The thin plastic nose cover of a drone needs a stiff cross member by which it is held to the frame. Design that member. Dimensions are in mm from the centreline, at the level of the cover's lower edge.

- The cover's inside is an arch here, about 130 wide at the base and 43 high. It narrows toward the nose.
- Behind the member stands a flat bulkhead with two 3.4 holes at ±24, 33.6 up. M3 screws come through them from behind.
- The cover goes on from above and comes off for access to the electronics.
- No screw may show on the outside of the cover here.
- The load is wind on the cover and the pull of a hand.
- Rain may reach it; −20 to +50 °C.
- 200 a year.

A flat plate does this job, so the rib is laser-cut from 3 mm 6061 sheet and bonded into the cover. No screw then shows outside.

Its outer edge follows the inside of the cover with 0.1 mm left for adhesive at the crown. The outline is taken at the rib's front face, where the cover is narrower, so an edge cut square to the sheet goes in without fouling.

The two holes at ±24 mm are tapped M3. In 3 mm of metal that gives six turns of thread, enough for a cover that only wind and hands pull at, and it needs no loose nuts in a closed nose.

An elliptical opening, 110 mm wide at the base and 30 mm high, takes out the middle to save weight. It leaves a band about 13 mm deep at the crown and 10 mm wide at the feet. The tapped holes lie near the middle of that band, with about 5 mm of metal above and below.

The part in CadQuery (millimetres):

```python
"""Canopy rib, lying flat: x across, y up from the cover's lower edge, z from the bulkhead toward the nose."""

import math
import cadquery as cq

HALF_W = 68
NOSE_Y = -204
NOSE_L = 84
TAIL_Y = 156
SKIN, HOOD_IN, HOOD_Z = 1.5, 1.5, 397.4     # wall, set-back from the side, lower edge
CROWN = [(-100, 443), (-72, 443), (-48, 440), (-25, 436), (20, 430), (80, 422), (144, 414)]
FULLNESS = (2.2, 3.4)                       # of the section at the nose and at the tail; 2 is an ellipse
HOOD_END_R, HOOD_LEAN = 10, 3
RIB_T, RIB_ARCH, RIB_SCREW = 3, (55, 30), (24, 431)  # the canopy's rib and its screws
BULKHEAD_Y = -118
BULKHEAD_T = 3
GLUE_GAP = 0.1


def sin(degrees):
    return math.sin(math.radians(degrees))


def cos(degrees):
    return math.cos(math.radians(degrees))


def tan(degrees):
    return math.tan(math.radians(degrees))


CHEEK_Y = NOSE_Y + NOSE_L
RIB_Y = BULKHEAD_Y - BULKHEAD_T             # the bulkhead's front face, on which the rib lies


def hood_section(y, half, top, fullness):
    """An arch across the hood at y, on a base 2 below its edge."""
    base, steps = HOOD_Z - 2, 8
    turns = [90 * (k / steps) ** (fullness / 2) for k in range(steps + 1)]
    rise = [(top - base) * sin(t) ** (2 / fullness) for t in turns]
    right = [((half - tan(HOOD_LEAN) * min(z, half)) * abs(cos(t)) ** (2 / fullness), base + z) for t, z in zip(turns, rise)]
    points = [cq.Vector(x, y, z) for x, z in right] + [cq.Vector(-x, y, z) for x, z in right[-2::-1]]
    return cq.Wire.assembleEdges([
        cq.Edge.makeSpline(points, parameters=list(range(len(points)))),
        cq.Edge.makeLine(points[-1], points[0]),
    ])


def crown(y):
    """Height of the hood's centre line."""
    (y0, z0), (y1, z1) = next((pair for pair in zip(CROWN, CROWN[1:]) if y <= pair[1][0]), CROWN[-2:])
    return z0 + (z1 - z0) * (y - y0) / (y1 - y0)


def hood(inset=0):
    """Canopy and lid as one solid: an elliptic nose, the falling crown, and a rounded tail."""
    base, back = HOOD_Z - 2, HOOD_IN + inset
    half, nose, tail = HALF_W - back, NOSE_Y + back, TAIL_Y - HOOD_IN - HOOD_END_R
    rows = []
    for turn in (4, 10, 18, 27, 37, 48, 60, 74):
        y = CHEEK_Y - (CHEEK_Y - nose) * cos(turn)
        rows.append((y, half * sin(turn), base + (CROWN[0][1] - inset - base) * math.sqrt(1 - ((CROWN[0][0] - y) / (CROWN[0][0] - nose)) ** 2)))
    rows.append((CHEEK_Y, half, base + (CROWN[0][1] - inset - base) * math.sqrt(1 - ((CROWN[0][0] - CHEEK_Y) / (CROWN[0][0] - nose)) ** 2)))
    rows += [(y, half, crown(y) - inset) for y in (-96, -72, -48, -25, 0, 25, 50, 75, 98, 116, 129, 138)]
    for turn in (0, 22, 42, 60, 76):
        radius = HOOD_END_R - inset
        rows.append((tail + radius * sin(turn), half - radius * (1 - cos(turn)), base + (crown(tail) - inset - base) * cos(turn)))
    full = [FULLNESS[0] + (FULLNESS[1] - FULLNESS[0]) * max(y / tail, 0) for y, _, _ in rows]
    return cq.Solid.makeLoft([hood_section(*row, n) for row, n in zip(rows, full)])


# Bonded into the canopy; two screws draw it to the front bulkhead
cut = cq.Plane((0, RIB_Y - RIB_T, HOOD_Z), (1, 0, 0), (0, -1, 0))
section = cq.Face.makePlane(8 * HALF_W, 8 * HALF_W, cut.origin, cut.zDir).intersect(hood(SKIN)).Faces()[0]
arch = cut.toLocalCoords(section).moved(cq.Location((0, -GLUE_GAP, 0)))

result = (
    cq.Workplane(obj=cq.Solid.extrudeLinear(arch, cq.Vector(0, 0, RIB_T)))
    .intersect(
        cq.Workplane("XY")
        .box(2 * HALF_W, HALF_W, RIB_T, centered=(True, False, False))
        .translate((0, 1, 0))
    )
    .cut(cq.Workplane("XY").ellipse(*RIB_ARCH).extrude(RIB_T))
    .cut(
        cq.Workplane("XY")
        .pushPoints([(x, RIB_SCREW[1] - HOOD_Z) for x in (RIB_SCREW[0], -RIB_SCREW[0])])
        .circle(1.5)
        .extrude(RIB_T)
    )
)
```
